A road wheel of a tracked mower runs on two bearings of 17 mm bore, 33 mm either side of its middle, between the flanks of a steel channel that are 155 mm apart inside. This part carries the bearings and stands still; an M10 × 20 screw enters each end of it through a 2.5 mm washer and the 2.5 mm flank, and has to hold the flanks together. At worst the wheel bears 1,320 N, the machine works in wet grass and mud, and 2,400 are needed a year.

The bearings set the diameter, so what remains is to check it. Each takes 660 N, 44.5 mm from the nearer flank: 29 N m on a 17 mm bar, whose section modulus is 482 mm³, gives 61 MPa. C45 carries that with ease.

Ground bar to h7 comes at the right size for the bearings, so the long surface needs no machining. The bar is cut to 155 mm and faced, and its square ends then set the distance between the flanks when the screws draw up.

Each end is tapped M10, 19 mm deep. After washer and flank the screw reaches 15 mm in, one and a half diameters, and does not bottom. Chamfers of 0.8 mm lead the bearings on. It is zinc-plated, with the threads and the whole long surface masked, since the bearings slide along that surface and zinc would make it too thick for them. The zinc thus keeps rust only from the ends; the long surface is greased when the bearings go on.

The model, in CadQuery:

```python
"""Wheel axle."""

from math import radians, tan
import cadquery as cq

AXLE_D = 17
AXLE_THREAD = 19
BEAM_W = 160
BEAM_T = 2.5
TAP_DRILL = {6: 5, 8: 6.8, 10: 8.5, 12: 10.2}
PITCH = {3: 0.5, 4: 0.7, 5: 0.8, 6: 1, 8: 1.25, 10: 1.5, 11.11: 1.27, 12: 1.75, 16: 2}


def tap_depths(d, depth):
    """Core diameter and drilled depth of a blind thread."""
    return TAP_DRILL[d], depth + 3 * PITCH[d]


def tapped_end(d, depth, z, way):
    """A blind thread on the axis, from the face at z; way is +1 upward or -1 downward."""
    core, drilled = tap_depths(d, depth)
    outline = [(0, 0), (d / 2, 0), (d / 2, depth), (core / 2, depth), (core / 2, drilled), (0, drilled + core / 2 / tan(radians(70)))]
    return (
        cq.Workplane("XZ")
        .polyline([(r, z + way * h) for r, h in outline])
        .close()
        .revolve(360, (0, 0, 0), (0, 1, 0))
    )


def axle(length):
    r, end = AXLE_D / 2, length / 2
    bar = cq.Workplane("XY").cylinder(length, r).faces("|Z").edges().chamfer(0.8)
    for way in (1, -1):
        bar = bar.cut(tapped_end(10, AXLE_THREAD, way * end, -way))
    return bar


WHEEL_AXLE_L = BEAM_W - 2 * BEAM_T

result = axle(WHEEL_AXLE_L)
```
